Job: a bellcrank outside the right wall of a helicopter's frame. It takes a servo's turn through two parallel rods and lifts one side of the swashplate. Yearly need: 20.

Datum is the pivot axis and the crank's face next to the frame. The pivot is a bronze bush on a fixed line, pressed in from the frame's side: 8.04 mm outside and 12.5 mm long, with a flange 11 mm across and 1 mm thick on the datum face. The two servo rods end in balls 13 mm from the axis, opposite each other, with centres 16.5 mm out from the datum face. The swashplate link's ball is 32 mm from the axis and 9 mm out. Seen from outside, with the nose to the right, its arm stands 72 degrees clockwise from the upper rod's arm. Every ball has an M2.5 screw and seats 4 mm inboard of its centre.

The servo stalls at 2.2 N m, and the crank swings through 52 degrees: its long arm, which points to the nose, goes from 10 degrees below level to 42 above. At the top the link leans 7 degrees toward the nose. The short arms stand square to their rods when the long arm is level. The crank must not add play.

A stalled servo loads the link and the rods most at the top of the swing. The link's lever there is 32 x cos 49° = 21 mm, so it takes 2.2 / 0.021 = 105 N. The short arms stand 42 degrees off square, so each rod carries 2.2 / (0.026 x cos 42°) = 114 N. The rods pull opposite ways, so only the link's force reaches the pivot.

I mill the crank from 6061 in two set-ups. The two short arms are 12.5 mm high, to meet their balls' seats, and the bush is held over that full height, which keeps the crank from rocking. The long arm is only 5 mm thick, because its ball sits lower. That still gives an M2.5 screw two diameters of thread. The holes in the short arms are 8 mm deep.

The bore's 0.4 mm lead-in lies at the datum face, because the bush enters from the frame's side. At the outer end it would leave the bush, 0.04 mm larger than its bore, to start on a square edge. The lead-in's mouth is 8.8 mm across, so the 11 mm flange still seats round it.

The arms taper from a 7 mm radius at the pivot to 4 mm at the balls. At the top of the swing the long arm sees about 30 MPa near its root: 13 from bending in its own plane, and the rest mostly from the link's push along the arm, 6.5 mm off its middle. 6061-T6 yields at some 275 MPa, so the threads and the bush set its size. Fillets of 3.5 mm ease the inner corners.

The part in CadQuery (millimetres):

```python
"""Right crank. The origin lies on the pivot axis, in the face next to the frame; x points to the tail, y down, z out from the frame."""

from math import acos, atan2, cos, degrees, dist, hypot, radians, sin
import cadquery as cq

CRANK_AT, CRANK_ARM, LIFT, HORN_R = (12, 340), 32, 25, 13  # LIFT: degrees above neutral at which the cranks stand
CRANK_T = 5
CRANK_H = 12.5
SIDE_SERVO = (-111, 300)


def polar(r, angle, centre=(0, 0)):
    return centre[0] + r * cos(radians(angle)), centre[1] + r * sin(radians(angle))


def heading(a, b):
    return degrees(atan2(b[1] - a[1], b[0] - a[0]))


SIDE_LINE = heading(SIDE_SERVO, CRANK_AT)
SIDE_HORN = SIDE_LINE + 90 - LIFT


def lever(a, ra, b, rb, height):
    """Two eyes and the tangents between them."""
    line, spread = heading(a, b), degrees(acos((ra - rb) / dist(a, b)))
    return (
        cq.Workplane("XY")
        .moveTo(*polar(ra, line + spread, a))
        .threePointArc(polar(ra, line + 180, a), polar(ra, line - spread, a))
        .lineTo(*polar(rb, line - spread, b))
        .threePointArc(polar(rb, line, b), polar(rb, line + spread, b))
        .close()
        .extrude(height)
    )


hand = -1

ends = [polar(s * HORN_R, hand * SIDE_HORN) for s in (-1, 1)]
tip = polar(CRANK_ARM, hand * (180 - LIFT))

plate = lever((0, 0), 7, tip, 4, CRANK_T)
for p in ends:
    plate = plate.union(lever((0, 0), 7, p, 4, CRANK_T))
plate = (
    plate.edges("|Z")
    .filter(lambda e: 7.2 < hypot(e.Center().x, e.Center().y) < 11)
    .fillet(3.5)
)

crank = plate
for p in ends:
    crank = crank.union(lever((0, 0), 7, p, 4, CRANK_H))

crank = (
    crank.copyWorkplane(cq.Workplane("XY", origin=(0, 0, CRANK_H)))
    .pushPoints([(0, 0)])
    .hole(8)
    .pushPoints(ends)
    .hole(2.5, 8)
    .pushPoints([tip])
    .hole(2.5)
)

# the bush enters from the frame's side
lead_in = 0.4
crank = crank.cut(cq.Workplane(obj=cq.Solid.makeCone(8 / 2 + lead_in, 8 / 2, lead_in)))

result = crank
```
